Both fibre ports of a transceiver need closing against dust until a cord goes in. Datum: x into the ports from the nose face, z from their axes, mm.

The ports are 4.69 square, 6.25 apart. A 2.9 sleeve stands on each axis from x 8.8 and mustn't be touched. Midway between the ports, a round post of 2.7 diameter at x 13 bulges into both. Below each port a slot runs in from the nose, 3.5 wide to z −3.65 and 2.4 wide to z −4.35. Behind x 2.9 it opens into a pocket 4.6 wide, to z −4.85 and x 7.8. The nose face is 13.8 wide, from z −3.05 to 3.95. It has to survive shipping without falling out, yet come away between finger and thumb, and be reusable. 50,000 a year.

Rubber can seal by a slight squeeze and still pull out, so I mould the plug in EPDM.

Two prongs, 4.75 square, are 0.06 over the port size and grip by friction. They are 12.1 long, and their 0.5 corner radii just clear the post. A bore of 3.1, 6 deep, keeps each prong off its sleeve. One slide in the mould cores both bores.

Under each prong a barb, 3.3 wide and 1.9 deep with 45° flanks, passes the wide part of the slot. Its lowest 0.6 is squeezed through the narrow part, then springs out in the pocket. The sloped flanks let it come back out.

A flange 13.4 wide and 3.8 thick seats on the nose and covers both square mouths. The lower ends of the latch slots stay open beneath it, so the prongs themselves must keep dust from the sleeves. The grip is 3 thick and widens from 8.8 to 13 toward its end, with six ribs on each face, so fingers don't slip off.

The model, in CadQuery:

```python
"""Dust plug."""

import cadquery as cq

EDGE_R, CORNER_R = 0.3, 0.4
PORT_PITCH = 6.25
PORTS = [(0, -PORT_PITCH / 2), (0, PORT_PITCH / 2)]  # transmit, receive
PRONG, PRONG_L, PRONG_R = 4.75, 12.1, 0.5
PRONG_BORE, PRONG_BORE_L = 3.1, 6
STOP_L, STOP_W, STOP_Z, STOP_H = 3.8, 13.4, -3.2, 6.9
TAB_T, TAB_NECK, TAB_W, TAB_FLARE, TAB_END, TAB_R = 3, 8.8, 13, (-8.4, -11), -14.3, 1.5
RIB_X, RIB_PITCH, RIB_R, RIB_LENGTHS = -5.6, 1.5, 0.45, (7.2, 7.2, 7.2, 8.8, 10.8, 10.8)
BARB_X, BARB_L, BARB_H, BARB_W = 3, 4.2, 1.9, 3.3  # flanks at 45 degrees

# stop flange
plug = (
    cq.Workplane("XY", origin=(-STOP_L / 2, 0, STOP_Z))
    .box(STOP_L, STOP_W, STOP_H, centered=(True, True, False))
    .edges()
    .fillet(CORNER_R)
)

# grip
half = [(-1, TAB_NECK / 2), (TAB_FLARE[0], TAB_NECK / 2), (TAB_FLARE[1], TAB_W / 2), (TAB_END, TAB_W / 2)]
grip = (
    cq.Workplane("XY")
    .polyline(half + [(x, -y) for x, y in reversed(half)])
    .close()
    .extrude(TAB_T / 2, both=True)
    .edges("|Z and (not >X)")
    .fillet(TAB_R)
    .faces("|Z")
    .edges()
    .fillet(EDGE_R)
)
plug = plug.union(grip)

for i, length in enumerate(RIB_LENGTHS):
    for z in (-TAB_T / 2, TAB_T / 2):
        rib = (
            cq.Workplane("XZ", origin=(RIB_X - i * RIB_PITCH, length / 2, z))
            .circle(RIB_R)
            .extrude(length)
            .edges("%CIRCLE")
            .fillet(0.8 * RIB_R)
        )
        plug = plug.union(rib)

# prongs, a little larger than the ports
for _, y in PORTS:
    prong = (
        cq.Workplane("XY", origin=((PRONG_L - 1) / 2, y, 0))
        .box(PRONG_L + 1, PRONG, PRONG)
        .edges("|Z")
        .fillet(PRONG_R)
    )
    plug = plug.union(prong)

# room for the sleeves
sleeves = (
    cq.Workplane("YZ", origin=(PRONG_L, 0, 0))
    .pushPoints([(y, 0) for _, y in PORTS])
    .circle(PRONG_BORE / 2)
    .extrude(-PRONG_BORE_L)
)
plug = plug.cut(sleeves)

# barbs, which drop behind the catches
for _, y in PORTS:
    barb = (
        cq.Workplane("XZ", origin=(BARB_X, y, -PRONG / 2))
        .polyline([(0, 0), (BARB_L, 0), (BARB_L - BARB_H, -BARB_H), (BARB_H, -BARB_H)])
        .close()
        .extrude(BARB_W / 2, both=True)
    )
    plug = plug.union(barb)

result = plug
```
